Behind a servo motor's encoder the body is open, and this piece closes it. Sizes run rearward from the body's mouth face.
- The mouth is 101 across outside and 95.4 inside, with a flat top, 68 wide and 54 above the axis outside, 60.9 wide and 50.8 above it inside.
- Four M4 threads on a 98 circle at 45°, each in an ear of 8.4.
- A sponge gasket, 3 thick when free, lies on the mouth and must end up 2 thick however hard the screws are pulled.
- The encoder is 56 across and ends at 10.5.
- Up to 25 of room behind the mouth.
- It must carry the gasket while being fitted, and go on one way only.
- Coolant spray, IP65; 10,000 a year.

Nothing on this piece needs a machined fit, so it is die-cast in A380 and used as cast, holes included, then painted.

A foot 2 high stands outside each screw hole and lands on the body, so the screws pull metal on metal and the gasket keeps its 2 mm for as long as the feet hold. Each foot has 12.7 mm² at its tip, which reaches A380's yield of 160 MPa at 2 kN, or about 1.6 Nm on the screw; the 3 Nm that an M4 of class 8.8 takes would crush it. Those 3 Nm pull 3.75 kN and need 23.4 mm², but the gasket takes the rest of the mouth and leaves a foot only the outer half of its ear, 19.8 mm² at most. A harder foot would crush the ear instead, which is A380 too. So this lid doesn't stand screws pulled however hard, and no foot on these ears would. The choice is the lead engineer's: either the brief allows a set torque, or the body's threads and ears move out to a 102.4 circle, while the mouth's inside stays where it is. Each foot could then close round its screw, with 28.9 mm² at its tip, which holds to 4.6 kN, or 3.7 Nm, and the gasket would still be 2.4 wide inboard of it. Until that is settled the screws must be set to 1 Nm, which puts 1.25 kN, or 100 MPa, on each foot. The feet's tips and the spots they land on must stay free of paint, because they also earth the lid to the body, in which the motor's 530 V leads run. A lip 4.5 high follows the mouth's inside with 0.3 play. It carries the gasket, and because it also follows the flat top, the lid fits only one way.

The rim is 3.5 thick under the screws. A dome 88 across with a 2.5 wall clears the encoder by 2.5 at the back, and brings the lid to 16 behind the mouth. A flat boss of 16 stands at the middle of the dome.

The model, in build123d:

```python
"""Lid. Used as cast; its origin lies on its gasket face, 2 behind the body's mouth face, with Z rearward and Y up. A foot outside each screw lands on the body and sets the gasket's squeeze.
The lip follows the room into its flat top: it carries the gasket, and lets the lid go on one way only."""

import math
from build123d import *

LENGTH = 259  # of the whole motor, from its front face to the lid's boss
CORE_DRAFT = 3.5
HOUSING_END = 198
SHIELD_L = 45
REAR_D = 101
REAR_WALL = 2.8
HUMP_W, HUMP_TOP, HUMP_WALL = 68, 54, 3.2  # the body's flat top
EAR_PCD = 98
EAR_D = 8.4
GASKET_FITTED = 2
LID_Z = HOUSING_END + SHIELD_L + GASKET_FITTED
LID_T, DOME_D, DOME_EDGE, DOME_WALL, LID_HOLE = 3.5, 88, 3.5, 2.5, 4.5
LID_BOSS_D, LID_BOSS_H = 16, 0.5
LIP_PLAY, LIP_WALL, LIP_H, FOOT_W = 0.3, 1.8, 4.5, 7
ON_FLOOR = (Align.CENTER, Align.CENTER, Align.MIN)


def tan(degrees):
    return math.tan(math.radians(degrees))


def outline(corners, plane=Plane.XY):
    """A sketch through corners (x, y); a third number rounds that corner."""
    with BuildSketch() as flat:
        with BuildLine():
            Polyline(*[c[:2] for c in corners], close=True)
        make_face()
        for x, y, *radius in corners:
            if radius:
                fillet(flat.vertices().sort_by_distance((x, y, 0))[0], radius[0])
    return plane * flat.sketch


def sharp(sketch):
    """The vertices of a sketch at which its outline has a kink."""
    ends = [(edge @ t, edge % t) for edge in sketch.edges() for t in (0, 1)]
    ways = lambda vertex: [way for point, way in ends if (point - Vector(vertex)).length < 1e-4]
    return [vertex for vertex in sketch.vertices() if abs(Vector.dot(*ways(vertex))) < 0.999]


def section(corners):
    """A half section (r, z), to be revolved about Z."""
    return outline(corners, Plane.XZ)


def rear_outline(grow=0.0):
    """The rear housing at its mouth: round, flat on top, with four ears for the lid's screws."""
    with BuildSketch() as rear:
        with Locations(Rot(0, 0, 90)):
            Circle(REAR_D / 2 + grow)
        RectangleRounded(HUMP_W + 2 * grow, HUMP_TOP + grow, 6 + grow, align=(Align.CENTER, Align.MIN))
        with PolarLocations(EAR_PCD / 2, 4, 45), Locations(Rot(0, 0, 180)):
            Circle(EAR_D / 2 + grow)
        fillet(sharp(rear), 3 - grow)
    return rear.sketch


def rear_room(inset=0.0):
    """The encoder's room at its mouth."""
    with BuildSketch() as room:
        with Locations(Rot(0, 0, 90)):
            Circle(REAR_D / 2 - REAR_WALL - inset)
        Rectangle(HUMP_W - 2 * inset, HUMP_TOP - HUMP_WALL - inset, align=(Align.CENTER, Align.MIN))
        ear_pitch, ear = EAR_PCD / math.sqrt(2) - EAR_D + REAR_D / 2, REAR_D / 2 + 2 * inset
        with GridLocations(ear_pitch, ear_pitch, 2, 2):
            RectangleRounded(ear, ear, EAR_D / 2 + inset, mode=Mode.SUBTRACT)
        fillet(sharp(room), max(2.5 - inset, 1))
    return room.sketch


top, r = LENGTH - LID_BOSS_H - LID_Z, DOME_D / 2
with BuildPart() as lid:
    loft([rear_outline(), Plane.XY.offset(LID_T) * rear_outline(-LID_T * tan(2.5))], ruled=True)
    Cylinder(r - 1.5, 4 * LID_T, mode=Mode.SUBTRACT)
    inner, boss = r - DOME_WALL + 0.2, LID_BOSS_D / 2
    revolve(section([
        (0, top + LID_BOSS_H), (boss - 0.2, top + LID_BOSS_H), (boss, top), (r - 0.55, top, DOME_EDGE), (r, LID_T, 1), (r + 2, LID_T), (r + 2, 0),
        (inner + 0.1, 0, 0.5), (inner - 0.6, top - DOME_WALL, 1.5), (0, top - DOME_WALL),
    ]), Axis.Z)
    lean, tip = LIP_H * tan(CORE_DRAFT), Plane.XY.offset(-LIP_H)
    with BuildPart():
        loft([rear_room(LIP_PLAY), tip * rear_room(LIP_PLAY + lean)], ruled=True)
        loft([rear_room(LIP_PLAY + LIP_WALL + lean), tip * rear_room(LIP_PLAY + LIP_WALL)], ruled=True, mode=Mode.SUBTRACT)
    with PolarLocations(EAR_PCD / 2, 4, 45):
        Cone(LID_HOLE / 2, LID_HOLE / 2 + 0.3, LID_T, align=ON_FLOOR, mode=Mode.SUBTRACT)
    with BuildSketch(mode=Mode.PRIVATE) as foot:
        Circle(EAR_D / 2 - 0.2)
        Rectangle(EAR_D, FOOT_W, align=(Align.MIN, Align.CENTER), mode=Mode.INTERSECT)
        Circle(LID_HOLE / 2, mode=Mode.SUBTRACT)
    with BuildSketch():
        with PolarLocations(EAR_PCD / 2, 4, 45):
            add(foot.sketch)
    extrude(amount=-GASKET_FITTED, taper=4)

result = lid.part
```
